Samples in a vacuum oven stand on this part, up to 15 kg of them, at 50 to 200 °C, and it must bear them pulled half out as well and help to bring them heat from the chamber's walls. It slides in two channel rails on walls 305 apart in a chamber 457 deep; each rail, 1.52 thick, has a ledge 25 wide and 430 long and, 22 above it, a flange 9 wide over the middle 370 with a finger at mid-length, 8 wide, that reaches 16 from the wall. The user must be able to lift it out without tools when it is pushed home, the next shelf is 120 higher and 90 must stay clear between them, and the yearly number is 800.

I make the shelf from 1.9 mm aluminium 5052, laser cut and bent, because aluminium spreads heat well from the rails to the load.

It is 298 wide at its ends, 2 clear of each rail's web. Over the middle 376 it narrows to 283, which passes between the upper flanges with 2 each side. Notches clear the fingers by 3 or more, so a shelf pushed home lifts straight up and comes out over the rails.

The rear edge turns up. Its ends are 20.5 high and run under the flanges with 1.5 of play, so the shelf can't tip. Its middle is 30 high and meets the fingers at 214 out. The front edge turns down 12 as a grip, and 106 stays clear beneath it.

Pushed home, 15 kg over the 255 between ledges gives 147 x 255 / 8 / (440 x 1.9² / 6) = 18 MPa. Pulled half out, 15 kg is unproven, so the shelf is rated at 50 N until that has been tested.

The part in FreeCAD (millimetres):

```python
"""Shelf. The front edge turns down as a grip. The rear lip runs under the rails' upper flanges, and meets their fingers half-way out.
Pushed home, the shelf lifts clear between the flanges and comes out over them."""

import FreeCAD as App
import Part
from FreeCAD import Vector

BORE = 305
RAIL_L = 430
RAIL_GAP = 22
KEEPER_L = 370
FINGER_W = 16
FINGER_L = 8
SHELF_T, SHELF_W, SHELF_WAIST, SHELF_GRIP, SHELF_LIP, SHELF_PLAY = 1.9, 298, 283, 12, RAIL_GAP + 8, 1.5
SIDES = (-1, 1)


def round_bends(shape, places, r):
    """Round the edges along X that pass through the given (y, z) places."""
    edges = [e for e in shape.Edges
             if any((e.CenterOfMass - Vector(0, y, z)).Length < 1e-3 for y, z in places)]
    return shape.makeFillet(r, edges)


end, t = RAIL_L / 2 + 4, SHELF_T / 2
edge, waist, ear = SHELF_W / 2, SHELF_WAIST / 2, KEEPER_L / 2 + 3
inner, outer = end - t, end + t

section = [(-outer, -SHELF_GRIP), (-outer, SHELF_T), (inner, SHELF_T), (inner, SHELF_LIP),
           (outer, SHELF_LIP), (outer, 0), (-inner, 0), (-inner, -SHELF_GRIP)]
profile = Part.makePolygon([Vector(-edge, y, z) for y, z in section + section[:1]])
shelf = Part.Face(profile).extrude(Vector(2 * edge, 0, 0))
shelf = round_bends(shelf, [(-inner, 0), (inner, SHELF_T)], SHELF_T)
shelf = round_bends(shelf, [(-outer, SHELF_T), (outer, 0)], 2 * SHELF_T)

depth = 3 * SHELF_T
side = [(waist, -ear), (edge, waist - edge - ear), (edge, ear + edge - waist), (waist, ear)]
outline = Part.makePolygon([Vector(x, y, -SHELF_T) for x, y in side + side[:1]])
recess = Part.Face(outline).extrude(Vector(0, 0, depth))

notch = Part.makeBox(2 * (FINGER_W + 3), 2 * FINGER_L, depth,
                     Vector(BORE / 2 - FINGER_W - 3, -FINGER_L, -SHELF_T))
notch = notch.makeFillet(2, [e for e in notch.Edges if e.BoundBox.ZLength > SHELF_T])

for cutter in (recess, notch):
    shelf = shelf.cut(cutter)
    shelf = shelf.cut(cutter.mirror(Vector(0, 0, 0), Vector(1, 0, 0)))

for s in SIDES:
    corner = Vector(s * edge - (SHELF_W - SHELF_WAIST) / 2, end - SHELF_T, RAIL_GAP - SHELF_PLAY)
    shelf = shelf.cut(Part.makeBox(SHELF_W - SHELF_WAIST, 2 * SHELF_T, SHELF_LIP, corner))

result = shelf.removeSplitter()
Part.show(result)
```
